Design the bottom of an upright 1.5 L tank for peroxide disinfectant. Work from the tank's vertical axis.

The tank is a polypropylene moulding, open below, with a wall from radius 45.5 to 48 and a 3 mm flange of radius 52. The flange has three lugs, 14 mm wide with tips at radius 67, at 90, 210 and 330 degrees; their M4 holes are at radius 60. The joint must be permanent and tight without a gasket.

Underneath is a flat aluminium deck, 6 mm thick, tapped M4 at the same three places. It supports the whole area except for an 18 mm hole, 32 mm from the axis toward 90 degrees. Through that hole the liquid leaves by gravity into a silicone hose, 5 mm inside and 8 mm outside, which is pushed on below the deck. One per robot, 600 a year.

A joint without a gasket between plastics means a weld, and that settles the material: polypropylene, the same as the tank, which also stands peroxide. The two are joined by hot plate.

The floor is a flat 3 mm disc with the tank flange's outline, lugs included. The deck carries it from below, so the 15 N of liquid asks for no ribs. Matching lugs let the three M4 screws clamp both flanges to the deck, so the weld carries no mounting load.

The outlet is moulded on as a barb, which saves a fitting and a seal. It points down 16 mm: 6 pass through the deck and 10 are left for the hose. The stem is 5.8 mm with a bead of 6.3 mm for the 5 mm hose, and the bore is about 3 mm. Disc and bore come out of the mould in one direction. The outside of the barb doesn't: the bead stands 0.25 mm a side proud of the stem above it, so two slides shape it, and their joint must leave no flash where the hose seals. The flat floor does leave a thin film when empty.

CAD program (FreeCAD, mm):

```python
"""Tank floor."""

import math
import FreeCAD as App
import Part
from FreeCAD import Vector

WALL = 3
LEAST_SLOPE = math.tan(math.radians(0.6))
CLEAR = {3: 3.4, 4: 4.5, 5: 5.5, 6: 6.6, 12: 12.4, 22: 22.4}


def polar(r, angle):
    return Vector(r * math.cos(math.radians(angle)), r * math.sin(math.radians(angle)), 0)


TANK_R = 48
TANK_LUGS = [polar(60, a) for a in (90, 210, 330)]
TANK_LUG_TIP = 67
TANK_OUTLET = 32
BARB_D, BARB_BORE, TANK_BARB = 5.8, 3, 16  # the barbs take a hose of 5 x 8

DOWN = Vector(0, 0, -1)


def turned(points):
    outline = [Vector(x, 0, z) for x, z in points]
    face = Part.Face(Part.makePolygon(outline + outline[:1]))
    return face.revolve(Vector(0, 0, 0), Vector(0, 0, 1), 360)


def peg(d, root, way, length, slope=LEAST_SLOPE):
    """A boss or core pin, d across at its root, with draft."""
    return Part.makeCone(d / 2, d / 2 - slope * length, length, root, way)


def tank_lug():
    """A lug along +x, with a round tip."""
    r = 14 / 2
    inner, outer = TANK_LUG_TIP - 26, TANK_LUG_TIP - r
    a, b = Vector(inner, -r, 0), Vector(outer, -r, 0)
    c, d = Vector(outer, r, 0), Vector(inner, r, 0)
    wire = Part.Wire([
        Part.LineSegment(a, b).toShape(),
        Part.Arc(b, Vector(TANK_LUG_TIP, 0, 0), c).toShape(),
        Part.LineSegment(c, d).toShape(),
        Part.LineSegment(d, a).toShape(),
    ])
    return Part.Face(wire).extrude(Vector(0, 0, WALL))


def tank_flange():
    # the seam of the disc lies inside the first lug
    disc = Part.makeCylinder(TANK_R + 4, WALL).rotated(Vector(0, 0, 0), Vector(0, 0, 1), 90)
    lugs = [tank_lug().rotated(Vector(0, 0, 0), Vector(0, 0, 1), a) for a in (90, 210, 330)]
    flange = disc.multiFuse(lugs).removeSplitter()
    for spot in TANK_LUGS:
        flange = flange.cut(Part.makeCylinder(CLEAR[4] / 2, WALL + 2, spot - Vector(0, 0, 1)))
    return flange


def barb(at, length, d=BARB_D, bore=BARB_BORE):
    """A hose nipple that points down from z = 0, and its bore."""
    r = d / 2
    nipple = turned([(0, 0), (r + 0.15, 0), (r, 5 - length), (r + 0.25, 4 - length), (r - 0.4, -length), (0, -length)])
    return nipple.translated(at), peg(bore + 0.4, at + Vector(0, 0, WALL), DOWN, WALL + length)


nipple, bore = barb(Vector(0, TANK_OUTLET, 0), TANK_BARB)
result = tank_flange().fuse(nipple).removeSplitter().cut(bore)
Part.show(result)
```
